- Job: the vessel of a 250 mL separatory funnel, with at least a quarter more room and the liquid boundary visible. In the last 40 mm above the tap, 1 mm of level is at most 0.3 mL.
- Datum: where the tap's axis crosses the vertical axis.
- Tap plug: taper 1:5, 15.2 mm at the datum, seated over ±15 mm, with a 4 mm bore. It moves up to 1.5 mm along its axis with wear. A 19.5 mm washer bears on the small end.
- Top: NS 24/40 socket (24 mm, 1:10, 40 mm), mouth at most 315 mm up. A GL32 cap (32 × 4) reaches 14 mm below the rim and presses an O-ring onto the rim, on a 25.5 mm circle.
- Outlet: rim 46 mm down, internal thread GL14 (14 × 2.5). A 7 × 2 O-ring sits 15.8 mm above the rim, to be squeezed 20%.
- Loads: 0.5 bar; cap pull 100 N.
- Solvents, acids, 0 to 110 °C, autoclave.
- Hangs in rings of 55 to 65 mm bore with a 20 mm side gap; at most 90 mm wide; 3,000 a year.

The sample and the need to see it call for borosilicate 3.3. The bulb is blown on the glass lathe. Socket, barrel and outlet are tooled from tube and fused on, then the whole is annealed and the two tapers are ground.

Inside, a 24.8 degree cone runs from a 9.4 mm throat to a 72 mm belly, so 1 mm of level is 0.18 mL at 40 mm above the tap. It holds 362 mL to the neck, and its cone rests in the support ring. The bulb's walls are 2 mm, which gives 0.9 MPa of hoop stress at 0.5 bar.

The ports are 6 mm, so the plug's 4 mm bore stays clear through the first 1 mm of take-up. The socket is ground 2 mm past the cone's foot, which leaves a worn stopper room to sink. Above the outlet's thread, a seat at 25 degrees to the axis narrows to a 9 mm bore and squeezes the O-ring by 0.4 mm.

The model, in build123d:

```python
"""Body. Z points up from 79 mm below the datum, which is at (0, 0, VALVE_Z)."""

from math import radians, sin, tan
from build123d import *

VALVE_Z = 79
WAIST_Z = 313
MOUTH_Z = 356
JOINT_D, JOINT_L, JOINT_TAPER = 24, 40, 1 / 10
SOCKET_WALL, SOCKET_L = 2.7, JOINT_L + 2  # ground on past the cone's foot
CAP_THREAD = 32
SOCKET_THREAD_L = 12
WALL = 2
BULB_D, BULB_Z, BELLY_R = 76, 259, 90
CONE_ANGLE, SHOULDER_ANGLE = 12.4, 56
NECK_D, THROAT_D, THROAT_Z = 28.6, 13.4, 100
PLUG_D, PLUG_TAPER, BARREL_L, BARREL_WALL = 15.2, 1 / 5, 30, 2.7
PORT_D, PORT_END = 6, 9  # wider than the plug's bore, which moves along the taper as it beds in
BEAD_W, BEAD_H, SEAL_R = 5.5, 1.6, 1.2
LEAD_IN = 0.5  # at the socket, the outlet and both ends of the barrel
OUTLET_Z, OUTLET_D, OUTLET_TUBE_D, OUTLET_NECK_D = 33, 18.4, 13, 11
OUTLET_THREAD, OUTLET_PITCH = 14, 2.5  # round thread GL14, 13.8 in 14.2, both drawn at 14
OUTLET_RIDGES, RIDGE_H = 5, 0.7
OUTLET_TUBE_Z, OUTLET_NECK_Z = 58, 64
SEAT_ANGLE = 25
GROOVE_Z = 47.8
OUTLET_RING = (7, 2, 0.4)
OUTLET_RING_Z = GROOVE_Z + OUTLET_RING[1] / 2
SEAT_R = OUTLET_TUBE_D / 2 - WALL
SEAT_Z = OUTLET_RING_Z + (OUTLET_RING[1] / 2 - OUTLET_RING[2]) / sin(radians(SEAT_ANGLE))
SEAT_FROM = SEAT_Z - (OUTLET_THREAD / 2 - SEAT_R) / tan(radians(SEAT_ANGLE))


def joint_r(z):
    """Radius of the ground joint, z above the socket's mouth."""
    return (JOINT_D + JOINT_TAPER * z) / 2


def plug_r(x):
    """Radius of the stopcock's taper, x from the flow bore."""
    return (PLUG_D + PLUG_TAPER * x) / 2


def turned(profile):
    """Solid of revolution about Z from points (r, z), or (r, z, corner radius)."""
    with BuildPart() as solid:
        with BuildSketch(Plane.XZ):
            with BuildLine():
                FilletPolyline([p[:2] for p in profile], radius=[p[2] if len(p) > 2 else 0 for p in profile], close=True)
            make_face()
        revolve(axis=Axis.Z)
    return solid.part


def to_axis(profile):
    """An open profile, closed along the axis."""
    return [(0, profile[0][1]), *profile, (0, profile[-1][1])]


def pear(inset, throat_r, neck_r):
    """The bulb from throat to neck: cone, belly and round shoulder, inset from the outside."""
    r, cone, shoulder = BULB_D / 2 - inset, radians(CONE_ANGLE), radians(SHOULDER_ANGLE)
    belly_z = BULB_Z - 1 - (BELLY_R - inset) * tan(cone / 2)
    shoulder_z = BULB_Z + r * tan(shoulder / 2)
    return [(throat_r, belly_z - (r - throat_r) / tan(cone), 20), (r, belly_z, BELLY_R - inset), (r, shoulder_z, r),
            (neck_r, shoulder_z + (r - neck_r) / tan(shoulder), 7 + inset)]


def body_outside():
    """From the outlet up to the socket's rim."""
    # The outlet's thread stands out through the wall as plain rings
    ridges = [(OUTLET_D / 2 - RIDGE_H * (k % 2), OUTLET_Z + 2 + k * OUTLET_PITCH / 2, 0.8) for k in range(2 * OUTLET_RIDGES - 1)]
    thread = MOUTH_Z - SOCKET_THREAD_L
    return [(SEAT_R, OUTLET_Z), (OUTLET_D / 2 - RIDGE_H, OUTLET_Z, 0.6), *ridges,
            (OUTLET_D / 2, SEAT_Z - 3.3, 1.5), (OUTLET_TUBE_D / 2, SEAT_Z, 2),
            (OUTLET_TUBE_D / 2, OUTLET_TUBE_Z, 10), (OUTLET_NECK_D / 2, OUTLET_NECK_Z, 10),
            (OUTLET_NECK_D / 2, VALVE_Z - 2), (THROAT_D / 2, VALVE_Z + 2),
            *pear(0, THROAT_D / 2, NECK_D / 2),
            (NECK_D / 2, WAIST_Z - 3.5, 4), (joint_r(WAIST_Z - MOUTH_Z) + SOCKET_WALL, WAIST_Z, 3),
            (joint_r(-SOCKET_THREAD_L) + SOCKET_WALL, thread - 1.5, 1.5), (CAP_THREAD / 2, thread, 1), (CAP_THREAD / 2, MOUTH_Z, 1),
            (joint_r(0) - 1, MOUTH_Z)]


def body_room(stock=0):
    """Outlet thread, O-ring seat, ports, bulb and the NS 24/40 socket."""
    return [(OUTLET_THREAD / 2 + 2 * LEAD_IN, OUTLET_Z - LEAD_IN), (OUTLET_THREAD / 2, OUTLET_Z + LEAD_IN), (OUTLET_THREAD / 2, SEAT_FROM, 1), (SEAT_R, SEAT_Z, 1),
            (SEAT_R, OUTLET_TUBE_Z, 10), (OUTLET_NECK_D / 2 - WALL, OUTLET_NECK_Z, 10),
            (OUTLET_NECK_D / 2 - WALL, VALVE_Z - PORT_END - 2, 1.5), (PORT_D / 2, VALVE_Z - PORT_END, 1.5),
            (PORT_D / 2, VALVE_Z + PORT_END, 10), (THROAT_D / 2 - WALL, THROAT_Z, 10),
            *pear(WALL, THROAT_D / 2 - WALL, NECK_D / 2 - WALL),
            (NECK_D / 2 - WALL, WAIST_Z - 4.5, 2), (joint_r(-SOCKET_L) - stock, MOUTH_Z - SOCKET_L, 2),
            (joint_r(-LEAD_IN) - stock, MOUTH_Z - LEAD_IN), (joint_r(0) + 2 * LEAD_IN, MOUTH_Z + LEAD_IN)]


def barrel_outside():
    """From the small end to the large one, with a bead at each."""
    end = BARREL_L / 2
    small, large = (plug_r(x) + BARREL_WALL for x in (BEAD_W - end, end - BEAD_W))
    return [(plug_r(-end) - 1, -end), (small + BEAD_H, -end, 2.4), (small + BEAD_H, BEAD_W - end - 1.2, 1.5), (small, BEAD_W - end, 1),
            (large, end - BEAD_W, 1), (large + BEAD_H + 0.6, end - BEAD_W + 1.6, 1.5), (large + BEAD_H + 0.6, end, 2.4), (plug_r(end) - 1, end)]


def barrel_room(stock=0):
    inside, outside = BARREL_L / 2 - LEAD_IN, BARREL_L / 2 + LEAD_IN
    return [(plug_r(-inside) + 2 * LEAD_IN, -outside), (plug_r(-inside) - stock, -inside),
            (plug_r(inside) - stock, inside), (plug_r(inside) + 2 * LEAD_IN, outside)]


barrel = Location((0, 0, VALVE_Z), (0, 90, 0))
with BuildPart() as body:
    add(turned(to_axis(body_outside())))
    add(barrel * turned(to_axis(barrel_outside())))
    fillet(body.edges(Select.NEW).filter_by(GeomType.BSPLINE), SEAL_R)  # where the necks are fused to the barrel
    add(turned(to_axis(body_room())), mode=Mode.SUBTRACT)
    add(barrel * turned(to_axis(barrel_room())), mode=Mode.SUBTRACT)

result = body.part
```
